- Top of a folding stepladder: it joins the two front rails, houses the rear section's hinge, and holds tools, small parts and a 2 kg paint can on its wire handle.
- Datum: the middle of its front top edge. Front rails lean back 17° and inward 3.6°. Steel plates lie on their outer sides, 329 mm apart over the plates at the datum and wider below.
- Each side takes three 5 mm rivets, square to the rail, at (back, down) 14/21, 63/21 and 51/55 mm.
- The hinge pivot, with an 8 mm shoulder, passes at 115/34 mm. The steel plate is its bearing, not this part.
- Rear rails swing up from below between the sides, and lean 12.8° when open.
- Misuse: a person standing on the middle, 1,000 N, must not break it.
- Must not conduct. 100,000 a year.

One piece has to be joint, tray and cover, and must insulate. At 100,000 a year that is an injection moulding, in polypropylene, with a 3.5 mm wall that follows every recess.

The skirts lie along the rails, so they slope outward and draw from the tool. They reach down 72 mm in front, past the lowest rivet, and 52 mm at the back. Slides form the side holes. These draw level while the rivets cross at 3.6°, so the holes are 5.6 mm for a 5 mm rivet. The pivot hole is 8.8 mm, to leave the load to the steel plate.

Ribs 26 mm deep under the top carry a standing person; I estimate 19 MPa against a yield of 30, still to be tested. They are 2.2 mm thick, thinner than the wall, to limit sink marks.

On top are a stepped round recess, a parts tray 14 mm deep and four tool holes. Two slots open in the front skirt. A hook behind, with an 11 mm tip, keeps the can's handle on.

The model, in FreeCAD:

```python
"""Cap."""

from math import cos, radians, sin, tan

import FreeCAD as App
import Part
from FreeCAD import Vector

HEIGHT = 1744
SPREAD = 1046
FRONT_BASE = 555
FRONT_LEAN, REAR_LEAN, FLARE = 17, 12.8, 3.6
CAP_DEPTH, CAP_WALL, CAP_CORNER = 134, 3.5, 7
FRONT_SKIRT, REAR_SKIRT, SKIRT_STEP = 72, 52, (60, 114)
CAP_RIVETS = (16, 21), (63, 21), (61, 55)  # depth in the rail, drop from the top
CAP_SLOT, CAP_SLOT_PITCH, CAP_SLOT_DROP = (69, 10), 169, 20
CUP_AT, CUP_STEPS = (72, 56), ((94, 3), (84, 8), (74, 15))  # diameter, depth
TRAYS = ((-82, 54), (84, 48), 14), ((68, 140), (116, 52), 6)  # parts tray and the ledge over the hook: middle, size, depth
HOOK_W, HOOK_REACH, HOOK_DROP, HOOK_TIP, HOOK_WALL, HOOK_DRAFT = 24, 155, 23, 11, 3, 1  # paint can hook on the rear skirt
TOOL_HOLES = (-32, 106, 30), (-76, 104, 12), (8, 72, 12), (-22, 48, 12)  # x, y, diameter
CAP_RIB, CAP_RIB_DEPTH, CAP_RIBS_X, CAP_RIBS_Y = 2.2, 26, (-6, 18, 44), (16, 85)
CAP_SHORT_RIBS = (-106, 16, 145), (-60, 16, 145), (-32, -15, 85), (92, 16, 145)  # x, from y, to y: clear of slots and holes
RECESS_DRAFT, RIB_DRAFT, SLOT_DRAFT = 10, 0.5, 1
PIVOT_DROP = 34
PIVOT_DEPTH = 13
BACKING_T = 1.52
CAP_HOLE, CAP_EYE = 5.6, 8.8  # moulded holes that a rivet crosses aslant; the pivot bears on the steel behind first
FRONT = App.Placement(Vector(0, -SPREAD / 2, 0), App.Rotation(Vector(1, 0, 0), -FRONT_LEAN))
REAR = App.Placement(Vector(0, SPREAD / 2, 0), App.Rotation(Vector(0, 0, 1), 180)) * App.Placement(
    Vector(0, 0, 0), App.Rotation(Vector(1, 0, 0), -REAR_LEAN)
)
ACROSS = Vector(1, 0, 0)
TAPER, SIDES = tan(radians(FLARE)), (1, -1)


def seen_from(place, point):
    return place.inverse().multVec(point)


def rail_seat(base, side=1):
    return App.Placement(Vector(side * base / 2, 0, 0), App.Rotation(Vector(0, 1, 0), -side * FLARE))


def up_slope(height, depth, lean):
    return (height + depth * sin(radians(lean))) / cos(radians(lean))


def web_x(section, base, point):
    """Half the width of a section over its webs, on the line across through a point."""
    return base / 2 - seen_from(section, point).z * TAPER


def on_web(depth, slope):
    """A point of a rail's web, in the rail's own coordinates."""
    return Vector(0, depth, slope / cos(radians(FLARE)))


CAP_SEAT = App.Placement(
    Vector(0, -SPREAD / 2 + HEIGHT * tan(radians(FRONT_LEAN)) - CAP_WALL / cos(radians(FRONT_LEAN)), HEIGHT),
    App.Rotation(),
)
CAP_POINTS = [on_web(depth, up_slope(HEIGHT - drop, depth, FRONT_LEAN)) for depth, drop in CAP_RIVETS]
PIVOT_SLOPE = up_slope(HEIGHT - PIVOT_DROP, PIVOT_DEPTH, REAR_LEAN)
PIVOT = REAR.multVec(Vector(0, PIVOT_DEPTH, PIVOT_SLOPE))
SKIRT_X = web_x(FRONT, FRONT_BASE, PIVOT)


def rounded(length, width, radius, z):
    """The outline of a rectangle about the Z axis, with sharp corners if the radius is 0."""
    x, y = length / 2 - radius, width / 2 - radius
    corners = [Vector(x, y, z), Vector(-x, y, z), Vector(-x, -y, z), Vector(x, -y, z)]
    if radius == 0:
        return Part.makePolygon(corners + corners[:1])
    arcs = [
        Part.makeCircle(radius, corner, Vector(0, 0, 1), 90 * i, 90 * i + 90)
        for i, corner in enumerate(corners)
    ]
    edges = []
    for arc, following in zip(arcs, arcs[1:] + arcs[:1]):
        start = arc.valueAt(arc.LastParameter)
        end = following.valueAt(following.FirstParameter)
        edges += [arc, Part.makeLine(start, end)]
    return Part.Wire(edges)


def drafted(length, width, radius, height, draft):
    """A block on the XY plane, down from it if the height is negative, that narrows away from it by the draft."""
    lean = abs(height) * tan(radians(draft))
    near = rounded(length, width, radius, 0)
    far = rounded(length - 2 * lean, width - 2 * lean, max(radius - lean, 0), height)
    return Part.makeLoft([near, far], True, True)


def cap_body(inset):
    """The cap's outside, or with inset its inside: the skirts lie along the rails, the recesses sink into the top."""
    to_cap = CAP_SEAT.inverse() * FRONT
    skirts = [
        to_cap
        * rail_seat(FRONT_BASE, side)
        * App.Placement(Vector(side * (BACKING_T + CAP_WALL), 0, 0), App.Rotation(Vector(0, 1, 0), side * 90))
        for side in SIDES
    ]
    skirts += [
        App.Placement(Vector(0, 0, 0), App.Rotation(ACROSS, 90 - FRONT_LEAN)),
        App.Placement(Vector(0, CAP_DEPTH, 0), App.Rotation(ACROSS, REAR_LEAN - 90)),
    ]
    height = FRONT_SKIRT + 10
    body = Part.makeBox(
        FRONT_BASE, FRONT_BASE, height, Vector(-FRONT_BASE / 2, -FRONT_BASE / 2, -inset - height)
    )
    for skirt in skirts:
        beyond = Part.makeBox(4 * HEIGHT, 4 * HEIGHT, FRONT_BASE, Vector(-2 * HEIGHT, -2 * HEIGHT, -inset))
        beyond.Placement = skirt
        body = body.cut(beyond)
    edges = [edge for edge in body.Edges if edge.BoundBox.ZMax > -inset - height + 1]
    body = body.makeFillet(CAP_CORNER - inset, edges)
    for at, (length, width), depth in TRAYS:
        tray = drafted(length + 2 * inset, width + 2 * inset, 10 + inset, -depth - inset, RECESS_DRAFT)
        body = body.cut(tray.translated(Vector(*at, 0)))
    for d, depth in CUP_STEPS:
        radius, sunk = d / 2 + inset, depth + inset
        cup = Part.makeCone(
            radius, radius - sunk * tan(radians(RECESS_DRAFT)), sunk, Vector(*CUP_AT, 0), Vector(0, 0, -1)
        )
        body = body.cut(cup)
    return body


def cap_room():
    """The hollow under the cap, between its ribs."""
    room = cap_body(CAP_WALL)
    left, right = CAP_SHORT_RIBS[0][0], CAP_SHORT_RIBS[-1][0]
    ribs = [((x, CAP_DEPTH / 2), (CAP_RIB, 2 * CAP_DEPTH)) for x in CAP_RIBS_X]
    ribs += [((x, (y0 + y1) / 2), (CAP_RIB, y1 - y0)) for x, y0, y1 in CAP_SHORT_RIBS]
    ribs += [(((left + right) / 2, y), (right - left + CAP_RIB, CAP_RIB)) for y in CAP_RIBS_Y]
    for at, size in ribs:
        rib = drafted(*size, 0, -CAP_WALL - CAP_RIB_DEPTH, RIB_DRAFT)
        room = room.cut(rib.translated(Vector(*at, 0)))
    return room


def below_cap():
    """All that lies under the hem of the skirts, which sweeps up over the rear rails."""
    x = -FRONT_BASE / 2
    low, high = Vector(x, SKIRT_STEP[0], -FRONT_SKIRT), Vector(x, SKIRT_STEP[1], -REAR_SKIRT)
    sweep = Part.BSplineCurve()
    sweep.interpolate([low, high], InitialTangent=Vector(0, 1, 0), FinalTangent=Vector(0, 1, 0))
    rest = Part.makePolygon(
        [
            high,
            Vector(x, 2 * CAP_DEPTH, high.z),
            Vector(x, 2 * CAP_DEPTH, 2 * low.z),
            Vector(x, -CAP_DEPTH, 2 * low.z),
            Vector(x, -CAP_DEPTH, low.z),
            low,
        ]
    )
    return Part.Face(Part.Wire([sweep.toShape()] + rest.Edges)).extrude(ACROSS * FRONT_BASE)


def cap_openings():
    """What cuts the rivet holes in the right and left skirt, and the slots in the front one."""
    rail = FRONT * rail_seat(FRONT_BASE)
    holes = [(rail.multVec(point + ACROSS * (BACKING_T + CAP_WALL / 2)), CAP_HOLE) for point in CAP_POINTS]
    holes.append((PIVOT, CAP_EYE))
    openings = []
    for point, d in holes:
        at = seen_from(CAP_SEAT, point)
        hole = Part.makeCylinder(d / 2, 20, Vector(SKIRT_X - 5, at.y, at.z), ACROSS)
        openings += [hole, hole.mirror(Vector(0, 0, 0), ACROSS)]
    for side in SIDES:
        slot = drafted(*CAP_SLOT, 3, 30, -SLOT_DRAFT)
        slot.Placement = App.Placement(
            Vector(side * CAP_SLOT_PITCH / 2, 0, -CAP_SLOT_DROP), App.Rotation(ACROSS, 90)
        )
        openings.append(slot)
    return openings


def can_hook():
    """The bail of a paint can lies across two cheeks, and hangs clear of the skirt; the wall that joins them stands up as a tip."""
    x = TRAYS[1][0][0]
    cheeks = drafted(HOOK_W, HOOK_W, HOOK_WALL / 3, -REAR_SKIRT, -HOOK_DRAFT)
    cheeks = cheeks.translated(Vector(x, HOOK_REACH - HOOK_W / 2, -HOOK_DROP))
    gap = drafted(HOOK_W - 2 * HOOK_WALL, HOOK_W, 0, -REAR_SKIRT, HOOK_DRAFT)
    gap = gap.translated(Vector(x, HOOK_REACH - HOOK_WALL - HOOK_W / 2, -HOOK_DROP))
    tip = drafted(HOOK_W, HOOK_WALL, HOOK_WALL / 3, HOOK_TIP, HOOK_DRAFT)
    tip = tip.translated(Vector(x, HOOK_REACH - HOOK_WALL / 2, -HOOK_DROP))
    return cheeks.cut(gap).fuse(tip)


cap = cap_body(0).fuse(can_hook())
for cut in (cap_room(), below_cap(), *cap_openings()):
    cap = cap.cut(cut)
for x, y, d in TOOL_HOLES:
    cap = cap.cut(Part.makeCylinder(d / 2, CAP_WALL, Vector(x, y, -CAP_WALL)))

result = cap.removeSplitter()
Part.show(result)
```
